Covers the electronics behind a scanner's optical bar. Datum: the scanner's middle; x ahead, z up.

- Bar: rear face at x = 24, outline 160 x 56 with R26 ends, centred on z = 3. Four 2.9 mm tapping screws come through it at y = ±31, z = -16 and 22.
- Metal core: 34 wide, x = -15 to 24, z = -20 to 53. It leaves through the top.
- Three Ø10 rods run out from the middle along (0.06, 0, -1), (-0.30, ±0.85, 0.43). They place the measuring targets, so nothing may touch them or the core.
- Card on the core's back, 28 x 38 mm, must come out to the rear. A removable tail closes that side at x = -22, with two screws at y = ±22, z = -12.
- Camera plugs at y = ±55 need access, closed by 20 mm rubber caps.
- This part can't come off once the rods are glued.
- 100 a year, dusty shop.

Since it may not touch the core or the rods, this shell carries nothing but itself and the tail. Sintered PA12 suits a shape with openings in eight directions and needs no tool at 100 a year.

It starts with the bar's full 160 x 56 outline and narrows quickly to about 56 mm square at x = -22. There it is open, so the card comes straight out. The wall is 2.5 mm above and below.

The core rises through a slot 34.8 mm wide, and each rod through an 11.5 mm hole in a short collar. That leaves 0.4 and 0.75 mm of air, so the shell doesn't lean on the core or the rods. A knock on it still reaches the cameras, through the four screws in the bar that holds them, so after a hard one the scanner's calibration must be checked.

Four bosses with 2.3 mm holes take the bar's tapping screws, and two more hold the tail. The tail's bosses have shallow sockets that place it with 0.6 mm of play. Behind each camera, a 20 mm bore turned 28° outward gives access to its plug, with a thick rim for the rubber cap.

The part in CadQuery (millimetres):

```python
"""Scanner grip. The rear shell, a cover that carries nothing: the core and the three rods, here called stays, pass through it untouched. It stays on for good;
the card and its plugs are reached through its open back, and the cameras' plugs through its two hatches."""

import math
import cadquery as cq

PRINT_PLAY = 0.4  # air on each side of the core, and behind it
ADAPTER_BORE = 20
CAGE_TURN = -55
STAY_D = 10
STAY_COLLAR = 46
BAR_X = 24
BAR_Z = 3
SHELL_WALL = 2.5
GRIP_ROWS = [(24, 160, -25, 31, 26), (10, 146, -24, 31, 24), (-12, 62, -27, 31, 20), (-40, 46, -38, 14, 18), (-72, 38, -50, -12, 16)]  # x, width, under, over, radius
GRIP_SCREWS = [(y, z) for y in (-31, 31) for z in (-19, 19)]
TAIL_X = -22
TAIL_SCREWS = [(-22, -12), (22, -12)]
TAIL_BOSS_D = 9
TAIL_SPIGOT = (5.8, 1.5)
TAIL_PLAY = 0.6
HATCH_AT, HATCH_TURN = (-2, 55, 3), 28  # a capped hole behind each camera's plug
CORE_BACK = -15
CORE_W = 34
CORE_TOP = 53
X, Y, Z = cq.Vector(1, 0, 0), cq.Vector(0, 1, 0), cq.Vector(0, 0, 1)


def polar(r, angle):
    return r * math.cos(math.radians(angle)), r * math.sin(math.radians(angle))


def rounds(places, d, z0, z1, at):
    return cq.Workplane(at).workplane(offset=z0).pushPoints(places).circle(d / 2).extrude(z1 - z0)


def block(x0, x1, y0, y1, z0, z1):
    return cq.Workplane("XY").box(x1 - x0, y1 - y0, z1 - z0, centered=False).translate((x0, y0, z0))


def cage_corners():
    """The directions from the scanner's middle to the eleven holders of its measuring targets; x looks ahead. Only the first three stand on rods."""
    g, turn = (1 + math.sqrt(5)) / 2, math.radians(CAGE_TURN)
    corners = [(g, 0, -1), (-1, g, 0), (-1, -g, 0), (g, 0, 1), (1, g, 0), (1, -g, 0), (0, 1, g), (0, -1, g), (0, 1, -g), (0, -1, -g), (-g, 0, -1)]
    return [cq.Vector(a * math.cos(turn) - c * math.sin(turn), b, a * math.sin(turn) + c * math.cos(turn)).normalized() for a, b, c in corners]


BAR = cq.Plane(origin=(BAR_X, 0, BAR_Z), xDir=Y, normal=X)


def stay_planes():
    return [cq.Plane(origin=(0, 0, 0), normal=n) for n in cage_corners()[:3]]


TAIL = cq.Plane(origin=(TAIL_X, 0, 0), xDir=-Y, normal=-X)
HATCHES = [cq.Plane(origin=(HATCH_AT[0], side * HATCH_AT[1], HATCH_AT[2]), xDir=Z, normal=(*polar(-1, -side * HATCH_TURN), 0)) for side in (-1, 1)]


def grip_body(wall):
    sections = []
    for k, (x, w, z0, z1, r) in enumerate(GRIP_ROWS):
        section = cq.Sketch().rect(w - 4 * wall, z1 - z0 - 2 * wall).vertices().fillet(r - wall)
        sections.append(section.moved(cq.Location(cq.Vector(0, (z0 + z1) / 2, x + wall * (k == len(GRIP_ROWS) - 1)))))
    return cq.Workplane("YZ").placeSketch(*sections).loft(ruled=True)


w, (spigot_d, spigot_l) = CORE_W / 2 + PRINT_PLAY, TAIL_SPIGOT
room = (
    grip_body(SHELL_WALL)
    .cut(rounds(GRIP_SCREWS, 8, -40, 1, BAR))
    .cut(rounds(TAIL_SCREWS, TAIL_BOSS_D, -12, 1, TAIL))
)
room = cq.Workplane(obj=max(room.solids().vals(), key=lambda s: s.Volume()))

p = grip_body(0)
for at in stay_planes():
    p = p.union(rounds([(0, 0)], STAY_D + 6.4, 20, STAY_COLLAR, at))
p = p.cut(room)
p = p.cut(cq.Workplane(TAIL).rect(300, 300).extrude(100))
for at in HATCHES:
    p = p.union(rounds([(0, 0)], ADAPTER_BORE + 4, -6, 0, at))
    p = p.cut(rounds([(0, 0)], ADAPTER_BORE, -7, 0, at))
p = (
    p.cut(block(CORE_BACK - PRINT_PLAY, BAR_X, -w, w, 0, CORE_TOP))
    .cut(rounds(GRIP_SCREWS, 2.3, -9, 0, BAR))
    .cut(rounds(TAIL_SCREWS, 2.3, -12, 0, TAIL))
    .cut(rounds(TAIL_SCREWS, spigot_d + TAIL_PLAY, -spigot_l - 0.3, 0, TAIL))
)
for at in stay_planes():
    p = p.cut(rounds([(0, 0)], STAY_D + 1.5, 0, 60, at))

result = p
```
